Two of these pull a lock's front plate against a cabinet door from inside, so we need 40,000 a year. The door has a cut-out 25 mm wide and is 1 to 5 mm thick; the same part must serve every thickness.

Take the screw's axis as the centre and the door's outer face as the datum. A threaded post, about 9 mm in diameter, comes through the cut-out and ends 8 mm behind that face. An M5 x 12 flange screw, 11.8 mm across its flange, goes through your part into the post; it needs at least 5 mm of thread. Tightened to 1.5 N m, it pulls with about 1.5 kN.

The lock's housing comes as close as 8 mm to the axis, above or below it. For the lower clamp, the cut-out ends 6 mm below the axis, and the part must still stand evenly on the door there. It lives inside the cabinet, where condensation is possible.

A flat strap would have to be thick to carry 1.5 kN over the opening. A shallow cup gets its stiffness from its walls, so I draw it from 1.5 mm S355 sheet, then pierce, trim and zinc plate it.

It is 42 x 15 mm, which leaves 0.5 mm to the housing, and 9 mm deep. On a 1 mm door the inside clears the post by 0.5 mm; on a 5 mm door the screw still has 6 mm of thread.

The long walls are cut back, so only the ends stand on the door, from 17.5 mm out, 5 mm clear of the cut-out's edge. It therefore sits the same way where the cut-out ends under it.

Beside each foot the walls are only 4 mm high. There 750 N x 5.7 mm = 4.3 N m brings the walls' edges to about 400 MPa, past the flat sheet's yield of 355 MPa. A tightening test has to show whether the bracket keeps its shape.

The model, in CadQuery:

```python
"""Clamp bracket.

The screw's axis is z. z = 0 is the door's inner face, on which the ends stand; -z points into the cabinet.
"""

import cadquery as cq

BRACKET_W, BRACKET_H, BRACKET_DEEP, BRACKET_R, BRACKET_BEND, BRACKET_T = 42, 15, 9, 3.2, 3, 1.5
BRACKET_NOTCH = (11.8, 17.5, 5)
BRACKET_HOLE = 5.5


def bracket_form(inset):
    """The drawn cup's outside, or with an inset of one thickness its inside."""
    return (
        cq.Workplane("XY")
        .rect(BRACKET_W - 2 * inset, BRACKET_H - 2 * inset)
        .extrude(inset - BRACKET_DEEP)
        .edges("|Z")
        .fillet(BRACKET_R - inset)
        .faces("<Z")
        .edges()
        .fillet(BRACKET_BEND - inset)
    )


x0, x1, deep = BRACKET_NOTCH

# the long walls are cut back, so that only the ends stand on the door
half = [(x1 + 0.2, 1), (x1, -deep), (x0, -deep), (x0 - deep, -1.5)]
outline = half + [(-x, z) for x, z in half[::-1]]
trim = cq.Sketch().polygon(outline + outline[:1]).vertices("<Y").fillet(1)
notch = cq.Workplane("XZ").placeSketch(trim).extrude(BRACKET_H, both=True)

hole = cq.Workplane("XY").circle(BRACKET_HOLE / 2).extrude(-BRACKET_DEEP)

result = bracket_form(0).cut(bracket_form(BRACKET_T)).cut(notch).cut(hole)
```
